Three rails tie together the tops of four steel posts in the fence round a take-out robot's drop zone, indoors, and at 360 a year one piece must serve all three bays. Each bay is 1,010 mm wide between the posts' facing sides; the rail ends against faces of 60 or 120 mm width on posts of 3 mm wall and 6 mm corner radius, which end 2,108 mm above the floor, and it must stay above the doorway, whose top is at 2,000 mm. The posts are anchored to the floor and carry the panes themselves, so the rail only holds their tops at the right distance: a 25 kg door, standing open with its weight 630 mm from its post's middle, pulls along it with about 75 N.

All three bays have the same clear width, so one plain length of 1,010 mm does for each, sawn square at both ends. I take square tube, 40 x 40 x 3 mm, in S235. It needs only a saw cut and welds readily to the posts.

Strength doesn't set the section: 75 N on some 420 mm² is about 0.2 N/mm². The posts do. Their narrow face is 60 mm wide, but the 6 mm corners leave only 48 mm of it flat. A 40 mm tube lands on that flat with 4 mm to spare on each side for the weld, where a 50 mm tube would overhang into the rounding. The 3 mm wall equals the posts' wall, so both sides of the weld take the same heat.

The tube's top lies 10 mm below the posts' ends, which leaves room to weld along its upper edge. Its underside is then at 2,058 mm, 58 mm above the door. Nothing is screwed to the rail, so it has no holes.

The part in OpenSCAD (millimetres):

```openscad
// Fence rail.

$fn = 96;

POST_W = 120;
POST_H = 2108;
FENCE_BAY = 1130;
FENCE_RAIL_L = FENCE_BAY - POST_W;
length = FENCE_RAIL_L;

module rect(u0, u1, v0, v1, radius) {
    offset(r = radius)
        offset(delta = -radius)
            translate([u0, v0])
                square([u1 - u0, v1 - v0]);
}

// A square tube along x, with u along y and v along z.
module box_tube(u0, u1, v0, v1, wall, start, end) {
    translate([start, 0, 0])
        rotate([90, 0, 90])
            linear_extrude(height = end - start)
                difference() {
                    rect(u0, u1, v0, v1, 2 * wall);
                    rect(u0 + wall, u1 - wall, v0 + wall, v1 - wall, wall);
                }
}

box_tube(-20, 20, POST_H - 50, POST_H - 10, 3, 0, length);
```
